Middle housing of a 36×15 servo, 1,500 a year. Sizes in mm: z from the servo's underside, x from its middle toward the output, axes on y=0.

Covers meet it at z=5.8 and z=21.7; their M1.6 screws on 32.8×11.8 reach z=9.7 and z=18. The upper cover has a recess 34.48×14.08×0.7. The lower one's lugs enter R2.1 inside corners at x=15, y=±6.6.

From below: motor 17×14, x=-8.5, face z=18.7, pilot 5×0.8, two M1.6 screws at radius 5.8, 147°; its 3.5 pinion ends at z=22.6. Potentiometer 10×3.4, x=8.2, from z=17, shaft 2.4, 1.2×0.8 peg at x=12; retainer seat z=16.2, M1.6 screws at radius 6.7, -44°. Wires run to a board below: the motor's eight arch up to z=13.1 within x=0.6 to 9.4, y=±4.1; the potentiometer's three reach out to x=14.7, y=5.5.

From above: 12.56 wheel, x=-1, z=21.55 to 22.55, hub from z=21.45, on a 1.5 pin in a 3×1.9 bush; a 1.5 pin at x=-8.5 inside a drum bored 5.7, hub end z=25.3, tooth load 107 N at z=28.1 to 29.9; bushes in the upper cover hold both pins' upper ends from z=30.05; bearing bore 4, x=8.2, z=22.8 to 25.3. Motor heat leaves through this part.

The motor is wider than the housing, so its 17.1 mm bore breaks out through a 10.3 mm window in each long side. Aluminium 6061-T6 carries the heat away, and milling needs no casting die at 1,500 a year. One clamping cuts the outside, the motor bore and the wire room; the second cuts the deck.

Five grooves round both ends, 0.4 mm deep, add cooling surface. A 34.4 x 14 mm plateau centres the upper cover with 0.04 mm a side.

The second pin stands right over the motor pinion. I put a 5.4 mm post there, hollow below for the pinion, with a 1.49 mm press seat 1.75 mm deep above it. The drum clears the post by 0.15 mm a side. The wheel's pocket cuts into the post and leaves 0.85 mm of wall beside the pin. Its roof overhangs the pocket by 0.5 mm, so the wheel slides in sideways.

A 4.004 mm boss grips the bearing's inner ring, on a 5 mm shoulder that stays clear of the outer ring.

The part in CadQuery (millimetres):

```python
"""Middle case."""

from math import cos, radians, sin, sqrt
import cadquery as cq

CASE_L = 36
CASE_W = 15
CORNER_R = 0.8
LOW_SEAM_Z, TOP_SEAM_Z = 5.8, 21.7
WINDOW_W = 10.3
GROOVE_Z, GROOVE_W, GROOVE_PITCH, GROOVES, GROOVE_DEPTH = 9.1, 1, 2, 5, 0.4
GROOVE_ENDS_X, GROOVE_RUNOUT_R = (-14.8, -1.5), 3
PLATEAU_L, PLATEAU_W, PLATEAU_Z = 34.4, 14, 22.3
PLATEAU_RELIEF_R, PLATEAU_R, PLATEAU_CHAMFER = 1.5, 1.05, 0.2
LEAD_IN, SMALL_LEAD_IN = 0.3, 0.15
SCREW_D = 1.6
SCREW_CLEAR_D = 1.8
CASE_SCREWS = (32.8, 11.8)
TAP_DRILL_D, CASE_TAP_DEPTH, CASE_DRILL_DEPTH = 1.25, 4.8, 6
WHEEL_MODULE, PINION_TEETH, WHEEL_TEETH = 0.3, 9, 41
LAST_WHEEL_MODULE, LAST_PINION_TEETH, LAST_WHEEL_TEETH = 0.4, 14, 32
OUTPUT_X = 8.2
CENTRE_X = OUTPUT_X - LAST_WHEEL_MODULE * (LAST_PINION_TEETH + LAST_WHEEL_TEETH) / 2
MOTOR_X = CENTRE_X - WHEEL_MODULE * (PINION_TEETH + WHEEL_TEETH) / 2
END_PLAY = 0.05
PIN_SEAT_D = 1.49
PIN_TOP_Z, STEPPED_PIN_L, CENTRE_PIN_L = 31.5, 8, 12
DECK_BUSH_D = 3
BUSH_PROUD = 0.1
THRUST_CONE = 0.1
BORE_CHAMFER = 0.1
LOWER_Z = 21.45
DRUM_TOP_Z = 26.6
DRUM_ROOF_T = 1.2
LOWER_BEARING_BORE, LOWER_BEARING_WIDTH, LOWER_BEARING_Z = 4, 2.5, 22.8  # 684, static rating 227 N
BOSS_TIGHT = 0.004  # the lower bearing is pushed onto the deck's boss by its inner ring
MOTOR_D = 17
MOTOR_FACE_Z = 18.7
MOTOR_PLAY = 0.1
MOTOR_SCREW_R, MOTOR_SCREW_ANGLE = 5.8, 147
PILOT_D = 5
PILOT_H = 0.8
MOTOR_SCREW_Z = 19.6
MOTOR_CBORE_D = 3.3
POT_D, POT_Z, POT_H, POT_PLAY = 10, 17, 3.4, 0.1
POT_SHAFT_HOLE_D = 2.6
PEG_R = 3.8
PEG_HOLE_D = 1.3
PEG_HOLE_DEPTH = 1
CUSHION_T = 1
CUSHION_SQUEEZE = 0.2
RETAINER_SCREW_R, RETAINER_ANGLE, RETAINER_TAP_DEPTH, RETAINER_DRILL_DEPTH = 6.7, -44, 3.1, 3.7
BOARD_ROOM_FRONT, BOARD_ROOM_SIDE, BOARD_ROOM_RADIUS = 15, 6.6, 2.1
WIRE_ROOM_X, WIRE_WAY_W = 0.7, 8.6
WHEEL_POCKET_R, WHEEL_POCKET_Z = 6.4, LOWER_Z - END_PLAY - BUSH_PROUD
POST_D, POST_BORE_D, POST_BORE_Z = 5.4, 3.8, 22.8
HOOD = 0.5  # the post's roof reaches so far over the lower wheel's pocket, and the wheel slides in under it
DECK_SHOULDER_D = 5
CORNERS = [(sx * CASE_SCREWS[0] / 2, sy * CASE_SCREWS[1] / 2) for sx, sy in ((-1, -1), (1, -1), (1, 1), (-1, 1))]
GROOVE_LEVELS = [GROOVE_Z + k * GROOVE_PITCH for k in range(GROOVES)]
POST_TOP_Z = DRUM_TOP_Z - DRUM_ROOF_T - THRUST_CONE - END_PLAY
PIN_HOLE_Z, DECK_BUSH_Z = PIN_TOP_Z - STEPPED_PIN_L, PIN_TOP_Z - CENTRE_PIN_L
RECESS_Z = LOWER_BEARING_Z + LOWER_BEARING_WIDTH
DECK_BOSS_D, DECK_BOSS_Z = LOWER_BEARING_BORE + BOSS_TIGHT, RECESS_Z - 0.1
CEILING_Z = POT_Z - CUSHION_T + CUSHION_SQUEEZE
PILOT_SEAT_Z = MOTOR_FACE_Z + PILOT_H + 0.2


def polar(radius, angle, x=0):
    return x + radius * cos(radians(angle)), radius * sin(radians(angle))


MOTOR_SCREWS = [polar(MOTOR_SCREW_R, MOTOR_SCREW_ANGLE + a, MOTOR_X) for a in (0, 180)]
RETAINER_SCREWS = [polar(RETAINER_SCREW_R, RETAINER_ANGLE + a, OUTPUT_X) for a in (0, 180)]


def level(z):
    return cq.Workplane("XY", origin=(0, 0, z))


def cylinders(spots, d, z, height):
    """Upright cylinders from z up, or down if the height is negative."""
    return level(z).pushPoints(spots).circle(d / 2).extrude(height)


def plateau():
    x, y = PLATEAU_L / 2, PLATEAU_W / 2
    screw_x, screw_y = CASE_SCREWS[0] / 2, CASE_SCREWS[1] / 2
    # Ends of the straight sides, and the middle of the relief round a case screw
    end_x = screw_x - sqrt(PLATEAU_RELIEF_R**2 - (y - screw_y) ** 2)
    end_y = screw_y - sqrt(PLATEAU_RELIEF_R**2 - (x - screw_x) ** 2)
    mid_x, mid_y = screw_x - PLATEAU_RELIEF_R * sqrt(0.5), screw_y - PLATEAU_RELIEF_R * sqrt(0.5)
    return (
        level(TOP_SEAM_Z)
        .moveTo(-end_x, y)
        .lineTo(end_x, y)
        .threePointArc((mid_x, mid_y), (x, end_y))
        .lineTo(x, -end_y)
        .threePointArc((mid_x, -mid_y), (end_x, -y))
        .lineTo(-end_x, -y)
        .threePointArc((-mid_x, -mid_y), (-x, -end_y))
        .lineTo(-x, end_y)
        .threePointArc((-mid_x, mid_y), (-end_x, y))
        .close()
        .extrude(PLATEAU_Z - TOP_SEAM_Z)
        .edges("|Z")
        .fillet(PLATEAU_R)
        .faces(">Z")
        .edges()
        .chamfer(PLATEAU_CHAMFER)
    )


def wire_room():
    """The room under the potentiometer, with its way to the motor bore."""
    half = [(BOARD_ROOM_FRONT, BOARD_ROOM_SIDE), (WIRE_ROOM_X, BOARD_ROOM_SIDE), (WIRE_ROOM_X, WIRE_WAY_W / 2), (MOTOR_X, WIRE_WAY_W / 2)]
    return (
        level(LOW_SEAM_Z)
        .polyline(half + [(x, -y) for x, y in reversed(half)])
        .close()
        .extrude(CEILING_Z - LOW_SEAM_Z)
        .edges("|Z and (>Y or <Y)")
        .fillet(BOARD_ROOM_RADIUS)
    )


GROOVE_RUNOUT = sqrt(GROOVE_RUNOUT_R**2 - (GROOVE_RUNOUT_R - GROOVE_DEPTH) ** 2)
GROOVE_STOPS_X = (GROOVE_ENDS_X[0] - GROOVE_RUNOUT, GROOVE_ENDS_X[1] + GROOVE_RUNOUT)
GROOVE_FLOOR = (CASE_L - 2 * GROOVE_DEPTH, CASE_W - 2 * GROOVE_DEPTH, (CASE_W - CASE_SCREWS[1]) / 2 - GROOVE_DEPTH)


def groove(z, side, end_x, stop_x):
    """What one cooling groove takes away, round one end of the case."""
    x, y, r = side * GROOVE_FLOOR[0] / 2, GROOVE_FLOOR[1] / 2, GROOVE_FLOOR[2]
    return (
        level(z)
        .moveTo(x, 0)
        .lineTo(x, y - r)
        .tangentArcPoint((x - side * r, y), relative=False)
        .lineTo(stop_x, y)
        .tangentArcPoint((end_x, CASE_W / 2), relative=False)
        .lineTo(end_x, CASE_W)
        .lineTo(side * CASE_L, CASE_W)
        .lineTo(side * CASE_L, 0)
        .mirrorX()
        .extrude(GROOVE_W)
    )


def seat(d, depth, lead_in):
    """The room of a flat-bottomed hole with a chamfered mouth, from z = 0 up."""
    points = [(0, 0), (d / 2 + lead_in, 0), (d / 2, lead_in), (d / 2, depth), (0, depth)]
    return cq.Workplane("XZ").polyline(points).close().revolve(360, (0, 0, 0), (0, 1, 0))


def seat_down(d, depth, lead_in):
    return seat(d, depth, lead_in).rotate((0, 0, 0), (1, 0, 0), 180)


part = level(LOW_SEAM_Z).rect(CASE_L, CASE_W).extrude(TOP_SEAM_Z - LOW_SEAM_Z).edges("|Z").fillet(CORNER_R)
for z in GROOVE_LEVELS:
    for side, end_x, stop_x in zip((-1, 1), GROOVE_ENDS_X, GROOVE_STOPS_X):
        part = part.cut(groove(z, side, end_x, stop_x))

# Deck: locating plateau, the post over the motor pinion and the boss of the lower bearing
post = cylinders([(MOTOR_X, 0)], POST_D, PLATEAU_Z, POST_TOP_Z - PLATEAU_Z).faces(">Z").edges().chamfer(LEAD_IN)
shoulder = cylinders([(OUTPUT_X, 0)], DECK_SHOULDER_D, PLATEAU_Z, LOWER_BEARING_Z - PLATEAU_Z)
boss = cylinders([(OUTPUT_X, 0)], DECK_BOSS_D, PLATEAU_Z, DECK_BOSS_Z - PLATEAU_Z).faces(">Z").edges().chamfer(LEAD_IN)
part = part.union(plateau()).union(post).union(shoulder.union(boss))

# Pocket of the lower wheel, which runs in under the post's roof, and the seats of bush and pin
part = (
    part.cut(cylinders([(CENTRE_X + HOOD, 0)], 2 * WHEEL_POCKET_R, WHEEL_POCKET_Z, POST_TOP_Z - WHEEL_POCKET_Z))
    .cut(cylinders([(CENTRE_X, 0)], 2 * WHEEL_POCKET_R, WHEEL_POCKET_Z, POST_BORE_Z - WHEEL_POCKET_Z))
    .cut(seat_down(DECK_BUSH_D, WHEEL_POCKET_Z - DECK_BUSH_Z, SMALL_LEAD_IN).translate((CENTRE_X, 0, WHEEL_POCKET_Z)))
    .cut(seat_down(PIN_SEAT_D, POST_TOP_Z - PIN_HOLE_Z, BORE_CHAMFER).translate((MOTOR_X, 0, POST_TOP_Z)))
)

# Motor bore, windows, pilot seat and screws
part = (
    part.cut(level(LOW_SEAM_Z).center(MOTOR_X, 0).rect(WINDOW_W, CASE_W).extrude(MOTOR_FACE_Z - LOW_SEAM_Z))
    .cut(seat(MOTOR_D + MOTOR_PLAY, MOTOR_FACE_Z - LOW_SEAM_Z, LEAD_IN).translate((MOTOR_X, 0, LOW_SEAM_Z)))
    .cut(cylinders([(MOTOR_X, 0)], POST_BORE_D, LOW_SEAM_Z, POST_BORE_Z - LOW_SEAM_Z))
    .cut(seat(PILOT_D, PILOT_SEAT_Z - MOTOR_FACE_Z, SMALL_LEAD_IN).translate((MOTOR_X, 0, MOTOR_FACE_Z)))
    .cut(cylinders(MOTOR_SCREWS, SCREW_CLEAR_D, MOTOR_FACE_Z, PLATEAU_Z - MOTOR_FACE_Z))
    .cut(cylinders(MOTOR_SCREWS, MOTOR_CBORE_D, MOTOR_SCREW_Z, PLATEAU_Z - MOTOR_SCREW_Z))
)

# Wire room and the potentiometer's pocket
part = (
    part.cut(wire_room())
    .cut(seat(POT_D + POT_PLAY, POT_Z + POT_H - CEILING_Z, LEAD_IN).translate((OUTPUT_X, 0, CEILING_Z)))
    .cut(cylinders([(OUTPUT_X, 0)], POT_SHAFT_HOLE_D, CEILING_Z, DECK_BOSS_Z - CEILING_Z))
    .cut(cylinders([(OUTPUT_X + PEG_R, 0)], PEG_HOLE_D, POT_Z + POT_H, PEG_HOLE_DEPTH))
)

# Tapped holes M1.6
for spots, z, tap_depth, drill_depth in (
    (RETAINER_SCREWS, CEILING_Z, RETAINER_TAP_DEPTH, RETAINER_DRILL_DEPTH),
    (CORNERS, LOW_SEAM_Z, CASE_TAP_DEPTH, CASE_DRILL_DEPTH),
    (CORNERS, TOP_SEAM_Z, -CASE_TAP_DEPTH, -CASE_DRILL_DEPTH),
):
    part = part.cut(cylinders(spots, SCREW_D, z, tap_depth)).cut(cylinders(spots, TAP_DRILL_D, z, drill_depth))

result = part
```
